A cover is wanted for the right rear corner of a bus body. It closes the corner between rear face and side, and carries the tail lamp.

Datum: across from the middle of the bus, forward from the rearmost point, up from the road, in mm.
- Rear hatch and window end at 796 across; their face has a radius of 8,000. The side panel, 1,038 across, ends 211.5 forward. The outer corner radius is 160.
- Bumper top at 699 high; roof dome from 2,626.
- Three frame tubes, 40 high at 700, 1,693 and 2,605, follow the corner 4 behind the outer face.
- Tail lamp, 0.9 kg, 120 x 520, centred at 875 across and 1,450 high. M6 threads in its back 200 above and below centre; lead in the middle.
- Leave even gaps of 2 to 5 to all neighbours.
- Sun, wash brushes, salt. 50 a year.

The cover is tall, thin and curved one way, and only 50 are needed. I lay it up by hand in glass-fibre polyester, with its outer face to the mould, and paint it. The frame tubes stand 4 mm behind the outer face. The wall is 4 mm thick between them and 2 mm over them, which leaves 2 mm for elastic polyurethane glue on all three. The thin bands reach 5 mm past the tubes, so that the thicker wall stays clear of them.

A vacuum-formed ABS cover, 4 mm thick throughout, leaves no room for glue, and its bond to all three fails in the sun: from 20 to 60 °C, ABS grows 0.068 mm per metre and degree more than steel, which makes 0.068 x 1.905 x 40 = 5.2 mm between the outer tubes, and the wall buckles or tears loose. The polyester grows only 0.018 more than steel, so 1.4 mm, or 0.7 mm each way from the middle tube, which shears the glue by about a third of its thickness.

It spans from 800 mm across to the side, reaches 207.5 mm forward, and stands from 702 to 2,623 mm high. That gives gaps of 3 to 4 mm all round.

The mould releases toward the rear. The return along the side would drag if it were parallel to that direction, so it flares by 1.5 degrees. The 160 mm corner takes the glass mat easily and stiffens the 993 mm between the lower two tubes, where the lamp hangs.

After trimming, two 6.6 mm holes are drilled at 1,250 and 1,650 mm for the lamp's screws, with a 10 mm hole for its lead at 1,450. The screws go in from behind, so the outside stays clean.

CAD program (build123d, mm):

```python
"""Right corner post."""

import math
from build123d import *

HALF_WIDTH = 1040
TAIL_R = 8000
TAIL_CORNER = 160
DOME_Z = 2625
CAP = 4
HATCH_HALF = 798
HATCH_Z = 700
TUBE_Z, TUBE_H = (700, 1693, 2605), 40
THIN_WALL, THIN_MARGIN = 2, 5  # over the frame tubes, and past their edges
SIDES = (1, -1)
FORE = (0, -1, 0)


def facing(origin, z_dir, x_dir=None):
    """A place whose z points along z_dir; its x is level unless given."""
    level = Vector(0, 0, 1).cross(Vector(z_dir))
    return Location(Plane(origin, x_dir or (level if level.length > 1e-6 else (1, 0, 0)), z_dir))


def span(x0, x1, y0, y1, z0, z1):
    return Solid.make_box(abs(x1 - x0), abs(y1 - y0), abs(z1 - z0), Plane((min(x0, x1), min(y0, y1), min(z0, z1))))


def rod(d, start, end):
    way = Vector(end) - Vector(start)
    return Solid.make_cylinder(d / 2, way.length, Plane(start, z_dir=way))


def prism(face, z0, z1):
    return Solid.extrude(Pos(0, 0, z0) * face, (0, 0, z1 - z0))


def plan_edges(big, corner, inset, back, flare=0):
    """The curve across an end of the body, inset from its skin, from the left side to the right; its middle is at y = inset."""
    turn = math.asin((HALF_WIDTH - corner) / (big - corner))
    centre = Vector(HALF_WIDTH - corner, big - (big - corner) * math.cos(turn))
    on_corner = lambda a: centre + Vector(math.sin(a), -math.cos(a)) * (corner - inset)
    last = math.radians(90 - flare)
    a, b, c = on_corner(turn), on_corner((turn + last) / 2), on_corner(last)
    d = c + Vector(math.cos(last), math.sin(last)) * back
    flip = lambda p: Vector(-p.X, p.Y)
    return [Edge.make_line(flip(d), flip(c)), Edge.make_three_point_arc(flip(c), flip(b), flip(a)), Edge.make_three_point_arc(flip(a), (0, inset), a),
            Edge.make_three_point_arc(a, b, c), Edge.make_line(c, d)]


def plan(big, corner, inset, flare=0, back=600):
    edges = plan_edges(big, corner, inset, back, flare)
    return Face(Wire(edges + [Edge.make_line(edges[-1] @ 1, edges[0] @ 0)]))


TAIL_DEEP = TAIL_R - math.sqrt((TAIL_R - TAIL_CORNER) ** 2 - (HALF_WIDTH - TAIL_CORNER) ** 2)
FLARE = 1.5


def cap(form, keep, cuts=()):
    outer, inner = form(0), form(CAP)
    with BuildPart() as part:
        add(outer)
        add(inner, mode=Mode.SUBTRACT)
        add(keep, mode=Mode.INTERSECT)
        for cut in cuts:
            add(cut, mode=Mode.SUBTRACT)
    return part.part


def on_arc(radius, x, z):
    """A place on the curve across an end of the body, z outward."""
    return Pos(0, radius, z) * Rot(0, 0, math.degrees(math.asin(x / radius))) * facing((0, -radius, 0), FORE)


def tail_form(t):
    return prism(plan(TAIL_R, TAIL_CORNER, t, FLARE), 200, 2900)


TAIL_LAMP_X, TAIL_LAMP_Z = 875, 1450
TAIL_LAMP_SCREWS = [on_arc(TAIL_R, TAIL_LAMP_X, 200 * s) for s in SIDES]

holes = [rod(10, (TAIL_LAMP_X, 0, 0), (TAIL_LAMP_X, 100, 0)), *[at * rod(6.6, (0, 0, -10), (0, 0, 3)) for at in TAIL_LAMP_SCREWS]]

# room for 2 mm of elastic glue between the polyester and each frame tube
glue_beds = [prism(plan(TAIL_R, TAIL_CORNER, THIN_WALL, FLARE), z - TUBE_H / 2 - THIN_MARGIN, z + TUBE_H / 2 + THIN_MARGIN) for z in TUBE_Z]

result = cap(tail_form, span(HATCH_HALF + 2, 1100, -100, TAIL_DEEP - 2, HATCH_Z + 2, DOME_Z - 2), [Pos(0, 0, TAIL_LAMP_Z) * hole for hole in holes] + glue_beds)
```
